The roof of a seabed lander's float cage needs three crossmembers a year. Each joins two fore-and-aft rails of titanium grade 2, 60 mm square, whose inner faces are 2,380 mm apart. Top and bottom should be level with the rails.

Measured from one rail's inner face, equipment plates lie on the top face over the first 160 mm at each end and over the middle 500 mm. The equipment loads are light. The worst case is a 100 kg rigger standing at mid-span on deck. The station goes down to 2,000 m, where the sea presses with 20 MPa, and it is weighed under water, so trapped air would falsify the result.

I start from the rigger: 981 N at the middle of 2,380 mm gives 584 N·m. Square tube of 60 × 3 mm has a section modulus of about 11,700 mm³, so it sees 50 MPa, against a yield of 275. It also matches the rails' height and can be welded to them in the same titanium grade 2.

Welding closes both ends, and a sealed tube would be crushed. At 20 MPa its flat 3 mm walls would have to bear over 3,000 MPa in bending. So it must flood. Two 10 mm holes in the lower face drain it and two in the upper face let the air out.

They sit 250 mm from each end, between the end plates and the middle one, so no plate covers a vent. The rest is a square saw cut at each end and four drilled holes.

The part in FreeCAD (millimetres):

```python
"""Roof beam. It runs along z from one rail's inner face at z = 0; its top face looks toward +y."""

import FreeCAD as App
import Part
from FreeCAD import Vector

CAGE = 60
WALL = {CAGE: 3}
FLOOD_HOLE = 10
ROOF_FLOOD = 250
HALF_WIDTH = 1250


def rounded_bar(side, radius, length):
    bar = Part.makeBox(side, side, length, Vector(-side / 2, -side / 2, 0))
    corners = [e for e in bar.Edges if abs(e.tangentAt(e.FirstParameter).z) > 0.99]
    return bar.makeFillet(radius, corners)


def tube(side, length, drilled, flood):
    """Square tube along z. Its flood holes are in the -y wall; drilled = (d, [(x, z), ...]) goes through the +y wall."""
    wall = WALL[side]
    outer = rounded_bar(side, 2 * wall, length)
    inner = rounded_bar(side - 2 * wall, wall, length)
    part = outer.cut(inner)
    floods = [(0, flood), (0, length - flood)]
    d, points = drilled
    holes = [Part.makeCylinder(FLOOD_HOLE / 2, side / 2, Vector(x, -side / 2 - wall, z), Vector(0, 1, 0))
             for x, z in floods]
    holes += [Part.makeCylinder(d / 2, side / 2, Vector(x, wall, z), Vector(0, 1, 0))
              for x, z in points]
    return part.cut(holes)


side = CAGE
length = 2 * (HALF_WIDTH - CAGE)
flood = ROOF_FLOOD

result = tube(side, length, drilled=(FLOOD_HOLE, [(0, flood), (0, length - flood)]), flood=flood)
Part.show(result)
```
